On a classroom cannon, a servo holds a stretched rubber band and lets it go by swinging this part 85° forward.

Distances are from the servo's axis.
- Servo horn: hub 7 mm; one arm 17 mm long and 1.5 mm thick, narrowing to 4 mm, with 1 mm holes at 5, 7, 9, 11, 13 and 15 mm.
- The gap between the arm and the gear cover below it is 2.7 mm. This part turns in that gap, around the hub.
- The screw supplied with the servo is a 2 x 4 mm self-tapper, used with a 0.5 mm washer on the arm.
- Band: 1.8 mm wide, seated 16.5 mm out, pulling 3 N. It must slide off the tip without catching on anything.
- 1,000 are needed each year.

The 2.7 mm gap rules out 3 mm sheet, so this is laser-cut 2 mm MDF with 0.7 mm to spare. The arm and the gear cover keep it captive, and one screw is enough to drive it.

That screw sits in the arm's 7 mm hole, below the band. It takes 3 x 16.5 / 7 = 7 N in shear. Washer, arm and lever add up to 4 mm, so its tip ends flush and can't snag the band. The lever's pilot hole is 1.5 mm.

A 12 mm hub surrounds a 7.3 mm hole. From there the lever tapers to 6 mm at 15.5 mm, just below the band's seat, and ends at 19 mm. Being wider than the arm's tip, it takes the band on its own edge. The tip's corners are rounded so that the band slides off.

The model, in CadQuery:

```python
"""Trigger lever. Along +x from its hub; the band sits just above the taper."""

import cadquery as cq

CORNER_R = 1.5
HUB_D = 7
HUB_HOLE = HUB_D + 0.3
ARM_HOLES = (5, 7, 9, 11, 13, 15)
LEVER_T = 2  # 2.7 lies between the horn's arm and the gear cover, too little for the 3 mm sheet
LEVER_HUB_D, LEVER_W, LEVER_NECK, LEVER_L = 12, 6, 15.5, 19
LEVER_SCREW_R, LEVER_PILOT = ARM_HOLES[1], 1.5  # below the band's lowest seat; the screw ends flush, so nothing on the lever can catch the band

hub = cq.Workplane("XY").circle(LEVER_HUB_D / 2).extrude(LEVER_T)

lever = (
    cq.Workplane("XY")
    .polyline([
        (0, -LEVER_HUB_D / 2),
        (LEVER_NECK, -LEVER_W / 2),
        (LEVER_L, -LEVER_W / 2),
        (LEVER_L, LEVER_W / 2),
        (LEVER_NECK, LEVER_W / 2),
        (0, LEVER_HUB_D / 2),
    ])
    .close()
    .extrude(LEVER_T)
    .edges("|Z and >X")
    .fillet(CORNER_R)
    .union(hub)
    .faces(">Z")
    .workplane(origin=(0, 0, LEVER_T))
    .hole(HUB_HOLE)
    .pushPoints([(LEVER_SCREW_R, 0)])
    .hole(LEVER_PILOT)
)

result = lever
```
